- Protects a robot's harness where it runs through the forearm's roll drive.
- Datum: the roll axis and the front face of the reducer's output; x forward.
- The forearm, which turns with the output, has a recess 48 mm across from x = 0 to 4, then a 38 mm bore to x = 17.
- Reducer input and pulley: 29 mm bore, from x = 0 back to x = −72, spinning at up to 3,125 rpm. The input's front end is 35 mm across and flush with the output's face, which surrounds it.
- Motor bracket: a 3 mm steel plate from x = −84 to −81, with a slot 29 mm high and 37 mm wide. It is set up to 4 mm to either side.
- Harness: 14 mm bundle, twisting ±200°.
- Nothing sharp may touch the wires. 600 a year.

The wires twist with the forearm, so the tube is fixed to the forearm and the drive spins round it. Acetal is smooth against wire insulation and turns well.

The bore is 23 mm, which leaves the 14 mm bundle loose. Outside, 27 mm keeps 1 mm clear of the spinning bores. The tail is reduced to 26 mm and reaches 6 mm behind the bracket, so the harness never meets that steel edge; 1.5 mm stays free at both ends of the bracket's adjustment.

At the front, a seat 0.08 mm over 38 mm is pressed into the forearm from behind. A collar, 47 mm across and 3 mm thick, lies in the 4 mm recess. If the press fit loosens, the reducer's face stops the tube after 1 mm. But the input's spinning end is flush with that face, and a collar with a flat back would rub on it at up to 3,125 rpm. So the collar's back is relieved, 1 mm deep and 38 mm across. Only its rim can meet the output, which turns with it, and the input's 35 mm end stays 1 mm clear even then.

Both mouths are flared, the front one to 29 mm, where the harness bends away.

The part in build123d (millimetres):

```python
"""J4 cable tube. Its z points forward along the roll axis, and z = 0 is at x = 17, the front end of the forearm's bore.

J4_SEAT, EXTENSION_WALL and the levels in J4_TAIL are counted from a point 293 behind the datum.
"""

import math
from build123d import *

def ring(pcd, count, start=0.0, centre=(0, 0)):
    turns = [math.radians(start + 360 * k / count) for k in range(count)]
    return [(centre[0] + pcd / 2 * math.cos(t), centre[1] + pcd / 2 * math.sin(t)) for t in turns]


PITCH = {3: 0.5, 4: 0.7, 5: 0.8, 6: 1.0, 8: 1.25, 10: 1.5, 12: 1.75, 14: 1.5}  # M14 is the fine thread of DIN 906 plugs
TAP_DRILL = {3: 2.5, 4: 3.3, 5: 4.2, 6: 5.0, 8: 6.8, 10: 8.5, 12: 10.2, 14: 12.5}
SIDES = {"+X": (1, 0, 0), "-X": (-1, 0, 0), "+Y": (0, 1, 0), "-Y": (0, -1, 0), "+Z": (0, 0, 1), "-Z": (0, 0, -1)}
LEAD_IN = 0.5
FIT = 0.04
J4_SEAT = 272
J4_OUTPUT = (76, 21)
EXTENSION_WALL, J4_TUBE, J4_RECESS = 310, (23, 27, 38, 47), 4  # the tube's bore, outside, seat and collar
J4_TAIL = (26, 203, 218)
J4_RELIEF = (38, 1)  # in the collar's back, across and deep; it keeps a loose tube off the input's spinning end


def at(side, level, spot=(0, 0), turn=0):
    """The place on the face that looks toward `side`, with z pointing out of it."""
    k = "XYZ".index(side[1])
    origin = (*spot[:k], level, *spot[k:])
    return Plane(origin, x_dir=(0, 1, 0) if side[1] == "X" else (1, 0, 0), z_dir=SIDES[side]).location * Rot(0, 0, turn)


def turned(profile):
    """Revolves (r, z) corners about z; a third number rounds that corner."""
    with BuildPart() as body:
        with BuildSketch(Plane.XZ) as section:
            Polygon(*[corner[:2] for corner in profile], align=None)
            for r, z, radius in (corner for corner in profile if len(corner) == 3):
                fillet(section.vertices().sort_by_distance((r, z, 0))[0], radius)
        revolve(axis=Axis.Z)
    return body.part


def cut_room(cut):
    """What one cut takes away, with its level on z = 0."""
    if cut.kind in ("face", "slot"):
        w, h = cut.size
        with BuildPart() as room:
            with BuildSketch():
                if cut.kind == "face":
                    RectangleRounded(w, h, 10)
                else:
                    SlotOverall(max(w, h), min(w, h), rotation=90 * (h > w))
            extrude(amount=cut.depth + 0.5 if cut.kind == "face" else -cut.depth)
        return room.part
    if cut.kind in ("groove", "arc"):
        width, run, turn = cut.size
        with BuildPart() as room:
            with BuildSketch():
                if cut.kind == "arc":
                    SlotArc(Edge.make_circle(run, start_angle=-turn, end_angle=turn), width)
                else:
                    with Locations(*ring(run, 1, turn)):
                        SlotCenterToCenter(run, width, rotation=turn)
            extrude(amount=cut.depth, dir=(0, 0, -1))
        return room.part
    r, floor = cut.size / 2, -cut.depth
    if cut.kind == "chamfer":
        return turned([(0, floor - r), (r + cut.depth, 0), (0, 0)])
    if cut.kind == "land":
        return Solid.make_cylinder(r, cut.depth + 0.5)
    if cut.kind == "seat":
        return turned([(0, floor), (r, floor), (r, -LEAD_IN), (r + LEAD_IN, 0), (0, 0)])
    if cut.kind in ("tap", "ream"):
        pilot, end = (TAP_DRILL[cut.size] / 2, floor - 2 * PITCH[cut.size]) if cut.kind == "tap" else (r - 0.1, floor - 0.5)
        return turned([(0, end - 0.6 * pilot), (pilot, end), (pilot, floor), (r, floor), (r, 0), (0, 0)])
    return turned([(0, floor - 0.6 * r * (cut.kind == "drill")), (r, floor), (r, 0), (0, 0)])


def cut_places(cut):
    return [at(cut.side, cut.level, spot) * Rot(0, cut.lean, 0) for spot in cut.spots]


def machine(cuts):
    """Takes the cuts out of the piece that is being built."""
    for cut in cuts:
        room = cut_room(cut)
        with Locations(*cut_places(cut)):
            add(room, mode=Mode.SUBTRACT)


J4_FACE = J4_SEAT + J4_OUTPUT[1]
J4_COLLAR, J4_TUBE_TAIL, J4_TUBE_STEP = (x - EXTENSION_WALL for x in (J4_FACE + J4_RECESS, *J4_TAIL[1:]))
J4_TUBE_PROFILE = [(J4_TUBE[0] / 2 + 0.7, J4_TUBE_TAIL), (J4_TAIL[0] / 2, J4_TUBE_TAIL), (J4_TAIL[0] / 2, J4_TUBE_STEP - 1), (J4_TUBE[1] / 2, J4_TUBE_STEP),
                   (J4_TUBE[1] / 2, J4_COLLAR - 3 + J4_RELIEF[1]), (J4_RELIEF[0] / 2, J4_COLLAR - 3 + J4_RELIEF[1]),
                   (J4_RELIEF[0] / 2, J4_COLLAR - 3), (J4_TUBE[3] / 2, J4_COLLAR - 3),
                   (J4_TUBE[3] / 2, J4_COLLAR), (J4_TUBE[2] / 2 + FIT, J4_COLLAR), (J4_TUBE[2] / 2 + FIT, 0),
                   (J4_TUBE[2] / 2 - LEAD_IN, 4), (J4_TUBE[0] / 2 + 3, 4), (J4_TUBE[0] / 2, 0), (J4_TUBE[0] / 2, J4_TUBE_TAIL + 2)]
profile = J4_TUBE_PROFILE
cuts = ()

with BuildPart() as piece:
    add(turned(profile))
    machine(cuts)

result = piece.part
```
